Four cranks lift a mower's deck. Each is a flat steel plate, 8 mm thick, that swings 35 degrees on a 14 mm pin in the frame. The plate alone is too thin to run on the pin, so it needs a hub.

Distances run inward along the pin from the face of the frame's washer:

- Crank plate from 17.5 to 25.5 mm. Its eye is 46 mm across, and its hole is yours to choose.
- The pin's retaining clip begins at 33.5 mm. Keep 1 to 2 mm of end play in total.
- A plain bush, 14 × 16 × 30 mm, goes inside.
- Radial load up to 2.5 kN, with slow, occasional movement.
- The bush must run true after the hub is joined to its crank.

Production is 2,400 a year, for use in dirt and rain.

The hub is turned from S235 bar, which welds readily to a steel crank. At 32 mm long it leaves 1.5 mm of end play between washer and clip.

The washer end is 30 mm across for 16.8 mm, then steps down to 24 mm. The step is the stop for the crank plate, so its position needs no fixture. The 24 mm spigot passes through the plate and stands 7.2 mm beyond it, giving a corner for welding on that side too. The crank's eye keeps 11 mm of steel round it.

The finished 16 mm bore takes the bush with 1 mm to spare at each end. The crank's middle falls within the bush's length, and 2,500 / (14 × 30) = 6 MPa is a light pressure. Welding pulls the bore out of round, so it is reamed to 16 H7 afterwards. Turned to its full 16 mm, it would leave the reamer nothing to cut, so the hub is turned with a 15.7 mm bore, which leaves 0.15 mm a side. Both mouths of the bore have 0.65 mm chamfers, of which reaming leaves 0.5 mm to start the bush.

CAD program (CadQuery, mm):

```python
"""Crank hub, as turned for welding. z = 0 is its washer end, which is placed 0.7 from the washer's face; z runs inward."""

import cadquery as cq

CRANK_T = 8
RAIL_X = 274
CRANK_X = 250
SIDE_PLAY = 0.7
WASHER_T = 2.5
BUSH_D = 16
REAM_STOCK = 0.15  # a side; the bore is reamed to 16 H7 after welding
CRANK_HUB_D = 30
CRANK_SPIGOT_D = 24
CRANK_HUB_L = 32
CRANK_HUB_X = RAIL_X - WASHER_T - SIDE_PLAY

a, b, c, step = BUSH_D / 2 - REAM_STOCK, CRANK_SPIGOT_D / 2, CRANK_HUB_D / 2, CRANK_HUB_X - CRANK_X - CRANK_T / 2
mouth = 0.5 + REAM_STOCK  # reaming leaves 0.5 of this chamfer
hub = (
    cq.Workplane("XZ")
    .polyline([(a, mouth), (a + mouth, 0), (c - 0.5, 0), (c, 0.5), (c, step), (b, step), (b, CRANK_HUB_L - 0.5), (b - 0.5, CRANK_HUB_L),
               (a + mouth, CRANK_HUB_L), (a, CRANK_HUB_L - mouth)])
    .close()
    .revolve(360, (0, 0), (0, 1))
)

result = hub
```
